One length of a freezer's evaporator must cool the chamber's back wall, a steel sheet 430 wide from z = 333 to 728 whose outer face is at y = 513.6 (x from the centreline, y from the door's face, z from the ground). It joins tube of 7.94 mm outside diameter at (219.6, 486, 328.4), heading back, and again at (−194.7, 531, 310), heading outward and back, in brazed sockets 10 deep; a 10 mm sleeve crosses the wall at x = −82.5, z = 717. Refrigerant boils in it at down to −86 °C, the circuit stands at up to 12 bar when idle, and it will be taped to the sheet and buried in foam for good; 2,000 a year.

Because it can never be reached again, the length has no joint of its own: it is one soft copper tube, 7.94 × 0.7, about 1.75 m long, bent on a CNC machine. At 12 bar the wall sees 1.2 × 7.94 / 1.4 = 7 MPa.

From the first joint the tube turns round the chamber's corner and climbs the back wall in four upright runs, at x = 150, 50, −50 and −150. The even 100 mm pitch spreads the cooling over the sheet. Its centreline lies one tube radius behind the steel, so these runs lie against it and can be taped flat.

The upper turns are at z = 690, which passes 18 mm below the sleeve. The last run drops to z = 310 and leaves the wall for the second joint. All nine bends have a radius of 16, two diameters, so one bending tool does them without kinking the tube.

The model, in FreeCAD:

```python
"""Back evaporator."""

import math

import FreeCAD as App
import Part
from FreeCAD import Vector

SKIN = 0.61
FRONT = 50
ROOM_X, ROOM_BACK, STEP_Z = 215, 513, 333
BREAKER_T = 2.5
LINER_Y = FRONT + SKIN + BREAKER_T
EVAPORATOR = (7.938, 0.7, 16)
FRAME_LOOP = (4.8, 0.75, 10)
COIL_OFF = SKIN + EVAPORATOR[0] / 2
COIL_X, COIL_Y = ROOM_X + COIL_OFF, ROOM_BACK + COIL_OFF
COIL_LEDGE = STEP_Z - COIL_OFF
RUN_TOP, RUN_MID = 690, 380
FRAME_X = 268
FRAME_Y = LINER_Y + FRAME_LOOP[0] / 2
EXCHANGER_Y, EXCHANGER_SLANT, EXCHANGER_PITCH, EXCHANGER_ROWS, EXCHANGER_IN = 510, 2.5, 44, 12, 310


def serpentine(runs, ends):
    """Corners of a tube that goes along each run from one end to the next."""
    return [(run, end) for run, pair in zip(runs, zip(ends, ends[1:])) for end in pair]


def slanted(*point):
    """A point measured from (FRAME_X, FRAME_Y) on axes turned 2.5 degrees about z; the tube beyond the second joint is set out on them."""
    turn = App.Rotation(Vector(0, 0, 1), EXCHANGER_SLANT)
    return Vector(FRAME_X, FRAME_Y, 0) + turn.multVec(Vector(*point))


COLD_END = slanted((1 - EXCHANGER_ROWS) * EXCHANGER_PITCH, EXCHANGER_Y, EXCHANGER_IN)
BACK_COIL = [
    Vector(COIL_X, 486, COIL_LEDGE), Vector(COIL_X, COIL_Y, COIL_LEDGE),
    *[Vector(x, COIL_Y, z) for x, z in serpentine((150, 50, -50, -150), (COIL_LEDGE, RUN_TOP, RUN_MID, RUN_TOP, EXCHANGER_IN))]]
COLD_WAY = (COLD_END - BACK_COIL[-1]).normalize()
BACK_COIL.append(COLD_END - COLD_WAY * 45)


def pipe(corners, d, wall, radius):
    edges = []
    start = corners[0]
    for before, corner, after in zip(corners, corners[1:], corners[2:]):
        u = (before - corner).normalize()
        v = (after - corner).normalize()
        half = u.getAngle(v) / 2
        setback = radius / math.tan(half)
        arc_start = corner + u * setback
        arc_end = corner + v * setback
        arc_middle = corner + (u + v).normalize() * (radius / math.sin(half) - radius)
        edges.append(Part.LineSegment(start, arc_start).toShape())
        edges.append(Part.Arc(arc_start, arc_middle, arc_end).toShape())
        start = arc_end
    edges.append(Part.LineSegment(start, corners[-1]).toShape())
    path = Part.Wire(edges)

    def sweep(r):
        profile = Part.Wire([Part.makeCircle(r, corners[0], corners[1] - corners[0])])
        return path.makePipeShell([profile], True, False)

    return sweep(d / 2).cut(sweep(d / 2 - wall))


result = pipe(BACK_COIL, *EVAPORATOR)
Part.show(result)
```
